Design the end door of a drone's cargo box. Heights are from the box's top, depths outward from the mouth's face.
- Outline: as the box, 220 mm wide and 222 mm high, with sides that curve inward below 123 mm.
- Hinge: 3 mm pins on an axis 227 mm down and 4 mm out. The box's knuckles leave 36 mm between them.
- Seal: sponge on the mouth, 4 to 8 mm inside the outline, to be squeezed to 3.7 mm. It pushes with 61 N.
- Latch: a bought quarter-turn, 16 mm body with 14 mm flats, axis 22 mm down. Its head sits 13 mm out; its open handle ends 22 mm out, 3 mm up.
- A 15 mm foam plug is bonded inside.
- A peg 4 mm thick stands 10 mm out of the outer face, 15 mm down and, seen from outside, 84 mm left of the middle.
- The ground is 89 mm below the hinge. The open door must stop by itself before anything on it touches.
- Light; outdoors; 40 a year.

A shallow shell with a hinge, a shaped latch hole and a stop is one print in PA12, where machining would take several set-ups.

The outer face stands 13 mm out, as the latch asks. The skin is only 2 mm thick; a solid rim 9 mm wide stiffens it and offers the seal a flat land. A 1.5 mm lip round the land shields the sponge and ends 0.5 mm short of the box, so the land meets the sponge before the lip can touch.

Round the latch the skin thickens to 6 mm over a 32 mm boss. The hole has flats, so the latch can't turn, and a recess for its O-ring.

The knuckle is 35.4 mm wide. A heel below it, which reaches 3.4 mm inward of the axis, meets the box's bottom at 102°, which without play leaves 24 mm under the latch's handle and 26 mm under the lid's peg. But the knuckle's 3.3 mm bore lets the lid drop 0.15 mm on its pins, and as the heel bears only 7.1 mm from the axis, that turns the lid 1.2° further and lowers the handle by 4.8 mm, which leaves 19 mm. With a stop at 107° the handle would have only 4.5 mm, less than the 4.9 mm that the play takes there, and would touch the ground. Someone leaning on the lid will bend it down to the ground.

CAD program (build123d, mm):

```python
"""Box lid. Z is measured from the box's top; the mouth's face lies at x = -183, and outward is -x."""

import math
from build123d import *

BOX_X = 196
BOX_Y = 110
BOX_H = 222
BOX_EDGE = 7
BOX_R, BOX_KNEE = 120, 123  # the sides curve in below the knee
BOX_MOUTH = -183
LID_RIM = 9
LID_SKIN = 2
GASKET_GAP = 3.7
LID_HINGE, LID_SWING, KNUCKLE_D, KNUCKLE = (-187, -BOX_H - 5), 102, 9, (18, 36)  # the hinge's play adds 1.2 degrees to the swing, and from 107 would let the open latch's handle touch the ground; pressed further, the lid lands there even so
LATCH_Z = -22
LATCH_D = 16
LATCH_FLATS = 14
LATCH_PANEL = 6
LATCH_BOSS = 32
BOX_STUD = (84, -15, 4, 10)  # y, z, diameter and length of the peg on each end
CUT = Mode.SUBTRACT


def rod(a, b, d, mode=Mode.ADD):
    """A round bar, or a hole, from a to b."""
    way = Vector(b) - Vector(a)
    add(Solid.make_cylinder(d / 2, way.length, Plane(a, z_dir=way)), mode=mode)


def block(x, y, z, mode=Mode.ADD):
    """A block, or a pocket, between two values on each axis."""
    add(Solid.make_box(*(abs(b - a) for a, b in (x, y, z)), Plane((min(x), min(y), min(z)))), mode=mode)


def box_section(x, inset=0):
    """The box across its length, inset from the outside."""
    y, r, bottom = BOX_Y - inset, BOX_R - inset, inset - BOX_H
    foot = BOX_Y - BOX_R + math.sqrt(r ** 2 - (bottom + BOX_KNEE) ** 2)
    with BuildSketch(Plane.YZ.offset(x)) as sketch:
        with BuildLine():
            Polyline((y, -BOX_KNEE), (y, -inset), (-y, -inset), (-y, -BOX_KNEE))
            RadiusArc((-y, -BOX_KNEE), (-foot, bottom), -r)
            Line((-foot, bottom), (foot, bottom))
            RadiusArc((foot, bottom), (y, -BOX_KNEE), -r)
        make_face()
        levels = sketch.vertices().group_by(Axis.Y)
        fillet(levels[0] + levels[-1], max(BOX_EDGE + 1 - inset, 2))
    return sketch.sketch


def end_stud(side):
    y, z, d, long = BOX_STUD
    rod((side * (BOX_X - 1), y, z), (side * (BOX_X + long), y, z), d)


(hinge_x, hinge_z), face, tail = LID_HINGE, BOX_MOUTH - GASKET_GAP, 8
over = math.radians(LID_SWING - 90)
heel = (-BOX_H - hinge_z - tail * math.sin(over)) / math.cos(over)
with BuildPart() as part:
    extrude(box_section(-BOX_X), BOX_X + BOX_MOUTH - 0.5, dir=(1, 0, 0))
    fillet(part.edges().group_by(Axis.X)[0], BOX_EDGE)
    extrude(box_section(face, 1.5), GASKET_GAP, dir=(1, 0, 0), mode=CUT)
    extrude(box_section(LID_SKIN - BOX_X, LID_RIM), BOX_X, dir=(1, 0, 0), mode=CUT)
    end_stud(-1)
    # boss, cut-out and seal seat of the latch
    rod((1 - BOX_X, 0, LATCH_Z), (LATCH_PANEL - BOX_X, 0, LATCH_Z), LATCH_BOSS)
    with BuildSketch(Plane.YZ.offset(-BOX_X)):
        with Locations((0, LATCH_Z)):
            Circle(LATCH_D / 2 + 0.15)
            Rectangle(2 * LATCH_D, LATCH_FLATS + 0.2, mode=Mode.INTERSECT)
    extrude(amount=LATCH_PANEL, mode=CUT)
    rod((-BOX_X, 0, LATCH_Z), (1.1 - BOX_X, 0, LATCH_Z), LATCH_D + 4, CUT)
    wide = KNUCKLE[0] - 0.3
    rod((hinge_x, -wide, hinge_z), (hinge_x, wide, hinge_z), KNUCKLE_D)
    block((hinge_x - 3.5, hinge_x + 2), (-wide, wide), (hinge_z, 1.4 - BOX_H))
    block((hinge_x - 2, hinge_x + heel), (-wide, wide), (hinge_z - tail, hinge_z))
    rod((hinge_x, -wide, hinge_z), (hinge_x, wide, hinge_z), 3.3, CUT)

result = part.part
```
